Pupils lift this lid off a controller box by hand, with less than 10 N, yet it must stay on upside down. From the middle of the box, the opening is bounded by acrylic side walls at x ±30 and a rear wall at y 39, all 3 mm thick and rising 3 mm above the lid's seat. Each has a notch 10.3 mm wide down to the seat at its middle. The front wall's top edge, y -39 to -42, is level with the seat. The side walls can flex outward a few tenths of a millimetre. A heat sink, up to 95 °C, stands 5.2 mm below the seat, x -21 to -5, y -14 to 9, and its 1.6 W must escape upward. A hand may press on the middle with 100 N. The box is used indoors; 500 lids are needed yearly.

The flexible side walls can do the holding, so the lid needs no hinge, catch or screw. It is 3 mm acrylic, laser cut. The plate is 59.7 x 80.7 mm with its 0.3 mm gap on the left, where two rounded nibs stand out 0.45 mm and so press the wall out by 0.15 mm. I estimate 3 to 8 N to lift it, to be tested. A mill bevels the nibs from below, 30° from upright, so a straight push leads the lid in.

Three 10 mm tabs rest in the notches and the front edge rests on the front wall. If only the side tabs held, 100 N would give 50 x 31.5 = 1,575 N mm across 80.7 x 3 mm, a mean of 13 MPa.

Four slots, 15 x 4 mm, at x and y ±19 let air out through 226 mm². The solid plate between the left pair covers most of the sink.

The part in build123d (millimetres):

```python
"""Lid. It lies on the front wall and between the other three."""

import math
from build123d import *

SHEET = 3
INSIDE_W = 60
BOX_D = 84
TAB = 10
PLAY = 0.3  # of the plate in the opening and of each tab in its notch
BOX_W = INSIDE_W + 2 * SHEET
LID_SLOT = (15, 4)
LID_SLOT_PITCH = 38
NIB_R, NIB_PITCH = 6, 18  # two low nibs on the left edge bow that wall out, which clamps the lid against the other
NIB_BITE = 0.15  # how far the nibs press the wall out; the lid should then lift at 3 to 8 N, to be tested
NIB_BEVEL = 30  # degrees from upright, under each nib: it leads the lid in, which should seat at under 20 N, to be tested


def row(middle, count, pitch):
    """Evenly spaced places, lowest first."""
    return [middle + (n - (count - 1) / 2) * pitch for n in range(count)]


def make_lid_blank():
    with BuildPart() as lid:
        with BuildSketch():
            with Locations((PLAY / 2, -SHEET / 2)):
                Rectangle(INSIDE_W - PLAY, BOX_D - SHEET - PLAY)
            Rectangle(BOX_W, TAB)
            Rectangle(TAB, BOX_D / 2, align=(Align.CENTER, Align.MIN))
            with Locations((NIB_R - NIB_BITE - INSIDE_W / 2, 0)), GridLocations(0, NIB_PITCH, 1, 2):
                Circle(NIB_R)
            with GridLocations(LID_SLOT_PITCH, LID_SLOT_PITCH, 2, 2):
                SlotOverall(*LID_SLOT, rotation=90, mode=Mode.SUBTRACT)
        extrude(amount=SHEET)
    return lid.part


blank, edge_x = make_lid_blank(), PLAY - INSIDE_W / 2
run = SHEET * math.tan(math.radians(NIB_BEVEL))
with BuildPart() as lid:
    add(blank)
    with BuildSketch(*[Plane.XZ.offset(y) for y in row(0, 2, NIB_PITCH)]):
        Polygon((edge_x, 0), (edge_x - run, SHEET), (edge_x - run, 0), align=None)
    extrude(amount=NIB_R / 2, both=True, mode=Mode.SUBTRACT)

result = lid.part
```
